A cart of about 90 kg rolls on castors and is lifted off them for work by four hand-turned feet; this is the spindle of one foot, 80 a year. Heights are from the floor with the castors just touching. The cart's iron leg has an M18 thread from 112 to 138 mm. Below, a swivelling pad has a 12 mm blind bore from 16 to 31 mm, and a 3 mm pin points inward at 24 mm, its end 4.7 mm from the axis, to keep the pad on. Above, a knob has a 12 mm blind bore from 148 to 174 mm, with a 4 mm cross pin at 160 mm. The foot must travel 10 mm down and 81 mm up from here. If the cart rocks, one foot may take 900 N upright and 100 N sideways.

The leg's thread sets the size, so I turn the spindle from 18 mm bright C45 bar and leave the thread at full bar diameter. It runs from 32 to 148 mm, which keeps the leg's 26 mm of thread filled over the whole travel, but for 2.6 mm at most at one end.

Both ends are turned to 11.9 mm, so they slip into their 12 mm bores. The lower one stands on the pad's floor. Its groove is 3.6 mm wide for the 3 mm pin, so the pad turns freely and still can't drop off. The groove is the weakest section in compression: 8.9 mm across, 62 mm², 15 MPa at 900 N. Sideways, 100 N at the floor, up to 122 mm below the leg, gives about 37 MPa at the thread's root.

The upper end stops 2 mm short of the knob's floor, so the knob seats on the spindle's shoulder. A 4 mm cross hole takes its pin. Blackening is enough indoors.

The part in build123d (millimetres):

```python
"""Levelling screw."""

from build123d import *

X = Vector(1, 0, 0)
Y = Vector(0, 1, 0)
DOWN = (Align.CENTER, Align.CENTER, Align.MAX)
FOOT_THREAD = 18
PAD_TOP = 31
STUB_D, STUB_FLOOR, STUB_GROOVE, PAD_PIN_D = 12, 16, 24, 3  # the screw's end in its pad
KNOB_UNDER = 148
KNOB_PIN_Z = 160
KNOB_PIN_D = 4
KNOB_SEAT = 174


def frame(origin, z, x):
    return Plane(origin, x_dir=x, z_dir=z).location


def outline(*corners, plane=Plane.XY):
    """A face through corners (x, y). A third number rounds its corner, or chamfers it if it is negative."""
    points = [corner[:2] for corner in corners]
    turning = sum(a[0] * b[1] - a[1] * b[0] for a, b in zip(points, points[1:] + points[:1]))
    face = Face(Wire.make_polygon(points if turning > 0 else points[::-1]))
    for x, y, size in (corner for corner in corners if len(corner) > 2):
        vertex = face.vertices().sort_by_distance((x, y, 0))[0]
        face = face.fillet_2d(size, [vertex]) if size > 0 else face.chamfer_2d(-size, -size, [vertex])
    return plane * face


def turn(*corners, mode=Mode.ADD):
    """Revolves corners (radius, height) about z."""
    revolve(outline(*corners, plane=Plane.XZ), Axis.Z, mode=mode)


def bore(places, d, depth):
    """Holes that go in against each place's z."""
    with Locations(*places):
        Cylinder(d / 2, depth, align=DOWN, mode=Mode.SUBTRACT)


r, stub, low, high = FOOT_THREAD / 2, STUB_D / 2 - 0.05, STUB_GROOVE - PAD_PIN_D / 2 - 0.3, STUB_GROOVE + PAD_PIN_D / 2 + 0.3
with BuildPart() as screw:
    turn((0, STUB_FLOOR), (stub, STUB_FLOOR, -0.8), (stub, low), (stub - 1.5, low), (stub - 1.5, high), (stub, high),
         (stub, PAD_TOP + 1), (r, PAD_TOP + 1, -1.6), (r, KNOB_UNDER, -1.6), (stub, KNOB_UNDER), (stub, KNOB_SEAT - 2, -0.8), (0, KNOB_SEAT - 2))
    bore([frame((r, 0, KNOB_PIN_Z), X, Y)], KNOB_PIN_D, 2 * r)

result = screw.part
```
